Rubber rings, 24 mm across (24.5 at most) and 3 mm thick, drop from an upright tube into a groove, where a pusher takes them away one by one. This piece holds the tube over the groove and keeps the second ring back.

Datum: the stack's axis and the underside of the channel that it sits on.

- Channel 40 mm wide and 25 mm high, with a groove 25.4 mm wide and 4 mm deep in its top. It stands on a flat plate that reaches out under the block's legs. There is an M6 thread, 17 mm deep, in the channel's front, on the axis, 12.5 mm up, for a screw 25 mm long that needs at least 12 mm of thread.
- Tube 35.1 mm outside, 25 mm inside.
- The pusher's boss comes along the groove to within 28 mm of the axis. On the other side of the axis, also along the groove, a robot's gripper needs the space beyond 32 mm.
- A hand may push with 100 N at the tube's top, 125 mm up.
- Quantity: one.

The block straddles the channel like a saddle, with its roof flat on the channel's top. That roof closes the 4 mm gate, so the gate depends on the groove alone. The lower edge of the 25 mm bore stays sharp: it holds the second ring back.

The slot is 40.6 mm wide. One M6 screw draws the front leg against the channel, and the 0.6 mm of play lies behind, so position doesn't depend on both flanks. The leg is 10 mm thick, which leaves 15 mm of the screw in the thread.

The block is 52 mm long, 26 to each side, clear of both the boss and the gripper. The tube presses into a socket 35 mm across and 11 mm deep, above 3 mm of roof. The outer corners follow a 66 mm circle.

For one piece I mill acetal in three set-ups. A 100 N push loads the screw with about 1.2 kN at most.

The model, in FreeCAD:

```python
"""Magazine block."""

import FreeCAD as App
import Part
from FreeCAD import Vector

CLEAR = {6: 6.6}  # ISO 273 medium
LEAD_IN = 1
EDGE = 0.5
CHANNEL_W = 40
CHANNEL_H = 25
SIDE_SCREW_Z = 12.5
SADDLE_PLAY = 0.6  # behind the channel: the block's front leg bears on it
MAG_BLOCK_L, MAG_BLOCK_W, MAG_BLOCK_D, MAG_BLOCK_LOW, MAG_BLOCK_TOP = 52, 60, 66, 1, 39
MAG_D = 35
MAG_BORE, MAG_SOCKET = 25, 11


def half_section(points):
    """A closed outline to revolve or extrude."""
    return Part.Face(Part.makePolygon(points + points[:1]))


def socket_section(top, socket_d, depth, bore):
    """A tube's socket and the bore below it, each with its lead-in."""
    outer, inner, floor = socket_d / 2, bore / 2, top - depth
    points = [(0, top), (outer + EDGE, top), (outer, top - EDGE), (outer, floor), (inner + EDGE, floor), (inner, floor - EDGE), (inner, CHANNEL_H), (0, CHANNEL_H)]
    return half_section([Vector(x, 0, z) for x, z in points])


def saddle_section(low):
    """The slot by which a block sits on the channel, with a lead-in on each leg."""
    front, back = -CHANNEL_W / 2, CHANNEL_W / 2 + SADDLE_PLAY
    points = [(front - LEAD_IN, low), (front, low + LEAD_IN), (front, CHANNEL_H), (back, CHANNEL_H), (back, low + LEAD_IN), (back + LEAD_IN, low)]
    return half_section([Vector(-MAG_BLOCK_L, y, z) for y, z in points])


height = MAG_BLOCK_TOP - MAG_BLOCK_LOW
block = Part.makeBox(MAG_BLOCK_L, MAG_BLOCK_W, height, Vector(-MAG_BLOCK_L / 2, -MAG_BLOCK_W / 2, MAG_BLOCK_LOW))
block = block.common(Part.makeCylinder(MAG_BLOCK_D / 2, height, Vector(0, 0, MAG_BLOCK_LOW)))
block = block.makeChamfer(EDGE, [e for e in block.Edges if e.CenterOfMass.z > MAG_BLOCK_TOP - 0.01])
block = block.cut(saddle_section(MAG_BLOCK_LOW).extrude(Vector(2 * MAG_BLOCK_L, 0, 0)))
block = block.cut(socket_section(MAG_BLOCK_TOP, MAG_D, MAG_SOCKET, MAG_BORE).revolve(Vector(0, 0, 0), Vector(0, 0, 1), 360))
block = block.cut(Part.makeCylinder(CLEAR[6] / 2, MAG_BLOCK_W / 2, Vector(0, -MAG_BLOCK_W / 2, SIDE_SCREW_Z), Vector(0, 1, 0)))

result = block
Part.show(result)
```
